A circuit board that runs a drone's pumps and spray discs hangs under a sheet-metal bracket, close to the liquid. It needs a cover that keeps water out. Datum: centre of the bracket's flat underside, z down.

- Bracket: 90 mm wide in y, with 3.9 mm holes at x ±68, y 0, for screws from above.
- Seal: a foam strip, 5 mm wide and 3 thick, stuck to the bracket. It must be squeezed to 2 mm, no more.
- Board: 108 x 66 x 1.6 mm, with 3.2 mm holes at x ±49, y ±28. Its parts stand 11 mm high on the side that faces the bracket; solder stands 1 mm proud behind.
- Seven sockets reach 7 mm below the bracket. Their leads need about 20 mm to bend down to the board.
- Hosed down daily.
- 2,000 a year.

Water must find no hole, so everything opens upward: the box is a plain tub, and all leads enter through the bracket above it.

I mould it in PA6-GF30 with 2 mm walls. At 124 x 80 mm outside it takes the board with clearance all round, and its rim lies under the foam strip.

The depth follows from the stack. The board's upper face lies 40.4 mm below the rim, or 42.4 mm below the bracket. Take off 7 mm for the sockets and 11 mm for the parts, and 24 mm remain for the leads. Below the board, 8 mm posts keep the solder off the floor, which puts the outside at 52 mm.

Someone will overtighten the two screws. Their bosses therefore stand 2 mm above the rim and meet the bracket first, so the foam is always squeezed from 3 to 2 mm. The bosses lie outside the seal, at the ends, so a leaking screw hole wets nothing.

The part in CadQuery (millimetres):

```python
"""Payload box. Covers the payload board under the pump bracket; z runs down from the rim, which lies 2 mm below the bracket's underside"""

import math
import cadquery as cq

DRAFT = 1
CORE_DRAFT = 0.6
PILOT = {2.9: 2.3, 3.5: 2.8, 4.8: 3.8}  # holes for tapping screws
BOX_L, BOX_W, BOX_DEPTH, BOX_SCREW_X, BOX_BOARD_Z = 124, 80, 52, 68, 42
FOAM_SQUEEZED = 2
PAYLOAD_HOLES = [(x, y) for x in (-49, 49) for y in (-28, 28)]


def tan(angle):
    return math.tan(math.radians(angle))


def pad(w, h, r, depth, edge):
    """A rounded block from z = 0 to depth, narrowing by the draft; the far edge is rounded."""
    return (
        cq.Workplane("XY")
        .sketch()
        .rect(w, h)
        .vertices()
        .fillet(r)
        .finalize()
        .extrude(depth, taper=DRAFT)
        .faces(">Z")
        .edges()
        .fillet(edge)
    )


def posts(points, d, z0, z1, draft=0):
    """Round bosses, d across at z0, narrowing toward z1 by the draft."""
    height = abs(z1 - z0)
    cone = cq.Solid.makeCone(
        d / 2,
        d / 2 - height * tan(draft),
        height,
        cq.Vector(0, 0, z0),
        cq.Vector(0, 0, math.copysign(1, z1 - z0)),
    )
    return cq.Workplane("XY").pushPoints(points).eachpoint(lambda loc: cone.moved(loc))


floor = BOX_DEPTH - 2
screws = [(BOX_SCREW_X, 0), (-BOX_SCREW_X, 0)]

result = (
    pad(BOX_L, BOX_W, 8, BOX_DEPTH, edge=4)
    .union(cq.Workplane("XY").rect(2 * BOX_SCREW_X, 3).extrude(10, taper=DRAFT))
    .union(posts(screws, 8, 0, 10, DRAFT))
    .union(posts(screws, 8, 0, -FOAM_SQUEEZED, DRAFT))  # sets the seal's squeeze
    .cut(posts(screws, PILOT[3.5], -FOAM_SQUEEZED, 10, CORE_DRAFT))
    .cut(pad(BOX_L - 4, BOX_W - 4, 6, floor, edge=2))
    .union(posts(PAYLOAD_HOLES, 6.4, floor, BOX_BOARD_Z, DRAFT))
    .cut(posts(PAYLOAD_HOLES, PILOT[2.9], BOX_BOARD_Z, floor + 0.6, CORE_DRAFT))
)
```
